A tracked site robot carries a 27 kg battery in its tail. The pack slides in from behind and is screwed at its rear face. This part holds its front end down and stops it from sliding forward.

- Datum: the pack's upper front edge, which is square and 290 mm long.
- The part is fixed between two steel rails whose inner faces are 300 mm apart. They reach from 8 mm below the datum to 17 mm above it.
- The pack must slide in and out freely, by feel, without tools at this end.
- Shock: 3 g, so 800 N forward, and 400 N upward.
- Cables cross this edge from 10 mm above it.
- Wet cement dust; 100 a year.

The pack needs a stop in two directions along one edge, so an angle across the hull does both jobs. It is laser cut from 3.04 mm S235 and folded once, then welded between the rails and coated with them.

The angle is 300 mm long, to fill the gap. Its inner faces stand 2 mm from the pack's top and front, to let the pack slide home. The inside bend radius is 3.04 mm, and with gaps of 1 mm it would clear the pack's square edge by only 3.04 − 2.04 × √2 = 0.16 mm. Folding and welding don't hold that, so the edge could strike the bend before the pack is home. Gaps of 2 mm leave 3.04 − 1.04 × √2 = 1.6 mm at the bend. Each leg is 22 mm deep inside, so the front leg overlaps the pack by 20 mm. The top leg ends 5 mm above the pack, below the cables.

With the 800 N spread along the span, the bending moment is 800 × 300 / 8 = 30 N·m. An angle of this size has a section modulus of about 450 mm³, so the stress is near 67 MPa.

The part in CadQuery (millimetres):

```python
"""Battery stop. X points forward, Y left and Z up, from the ground in the robot's middle plane; the datum edge lies at X -143.04, Z 253."""

import cadquery as cq

T_SHEET = 3.04
HULL_REAR = -540
HULL_Y = 175
HULL_LOW = 88
TUBE = 25
BATTERY_SIZE = (400, 290, 165)
BATTERY_X = HULL_REAR - T_SHEET + BATTERY_SIZE[0] / 2

t = T_SHEET
r = t  # the inside radius
x, z = BATTERY_X + BATTERY_SIZE[0] / 2 + 2, HULL_LOW + BATTERY_SIZE[2] + 2  # gaps of 2, so that the pack's square edge clears the bend

result = (
    cq.Workplane("XZ")
    .moveTo(x - 22, z)
    .lineTo(x - r, z)
    .tangentArcPoint((r, -r))
    .lineTo(x, z - 22)
    .lineTo(x + t, z - 22)
    .lineTo(x + t, z - r)
    .tangentArcPoint((-r - t, r + t))
    .lineTo(x - 22, z + t)
    .close()
    .extrude(HULL_Y - TUBE, both=True)
)
```
